Sixteen electronic units and a circuit board, about 13 kg with 250 W of losses, are to be wired on the bench and put into a robot's cabinet as one. The cabinet's front opening is 652 x 587 mm. Four M6 standoffs inside stand at (±305, ±270) from the middle. Each unit has two M5 screws, one above the other: 73 mm above and below y = 200 at x = ±75 and ±225; 73 from y = 35 at -215, 80, 188 and 272; 43 from y = -105 at -248, -150, -62, 71 and 229; 43 from y = -215 at -265, -165 and 70. The board is centred at (-50, 30), on M3 standoffs at ±54 and ±39. The robot drives over rough fields. 20 a year.

The plate must pass the cabinet's opening with everything on it, so it is 640 x 570 mm: 6 mm free at each side and 8.5 above and below.

It is laser cut from 5052 aluminium, which spreads the units' heat. A thickness of 5 mm gives an M5 screw one diameter of thread, so the 32 unit screws need no nuts behind the plate, where nobody could hold them once it is in.

Four 6.6 mm holes near the corners fit the cabinet's standoffs. For the board there are four 4.2 mm holes, into which self-clinching M3 standoffs are pressed. The screw threads are drilled and tapped after cutting, and the plate stays flat, without folds.

The model, in CadQuery:

```python
"""Mounting plate."""

import cadquery as cq

SIDES = (-1, 1)  # below, above
CLEAR = {3: 3.4, 4: 4.5, 5: 5.5, 6: 6.6, 8: 9, 10: 11, 12: 13.5}  # ISO 273 clearance holes


def grid(xs, ys):
    return [(x, y) for x in xs for y in ys]


def pair(half):
    return (-half, half)


CHASSIS, CHASSIS_T, CHASSIS_STUDS = (640, 570), 5, grid(pair(305), pair(270))
DEVICES = {  # width, height and depth, and the places on the mounting plate
    "Servo drive": ((130, 130, 60), grid((225, 75, -75, -225), (200,))),
    "Vision computer": ((190, 130, 70), [(-215, 35)]),
    "Fan drive": ((120, 130, 60), [(80, 35)]),
    "Ram drive": ((80, 130, 60), [(188, 35)]),
    "Navigation receiver": ((70, 130, 50), [(272, 35)]),
    "Safety relay": ((130, 70, 70), [(-248, -105)]),
    "Remote stop receiver": ((50, 70, 50), [(-150, -105)]),
    "Control converter": ((110, 70, 50), [(-62, -105)]),
    "Converter": ((140, 70, 50), [(71, -105)]),
    "Cylinder drive": ((160, 70, 50), [(229, -105)]),
    "Contactor": ((80, 70, 50), [(-265, -215), (-165, -215)]),
    "Fuse box": ((320, 70, 50), [(70, -215)]),
}
IO_HOLES = grid(pair(54), pair(39))
IO_AT = (-50, 30)
STANDOFF_HOLE = 4.2  # for an M3 self-clinching standoff


def shifted(points, by):
    return [(x + by[0], y + by[1]) for x, y in points]


DEVICE_SCREWS = [(x, y + side * (size[1] / 2 + 8)) for size, places in DEVICES.values() for x, y in places for side in SIDES]

result = (
    cq.Workplane("XY")
    .box(*CHASSIS, CHASSIS_T, centered=(True, True, False))
    .edges("|Z")
    .fillet(5)
    .faces(">Z")
    .workplane(origin=(0, 0, 0))
    .pushPoints(CHASSIS_STUDS)
    .hole(CLEAR[6])
    .pushPoints(DEVICE_SCREWS)
    .hole(5)
    .pushPoints(shifted(IO_HOLES, IO_AT))
    .hole(STANDOFF_HOLE)
)
```
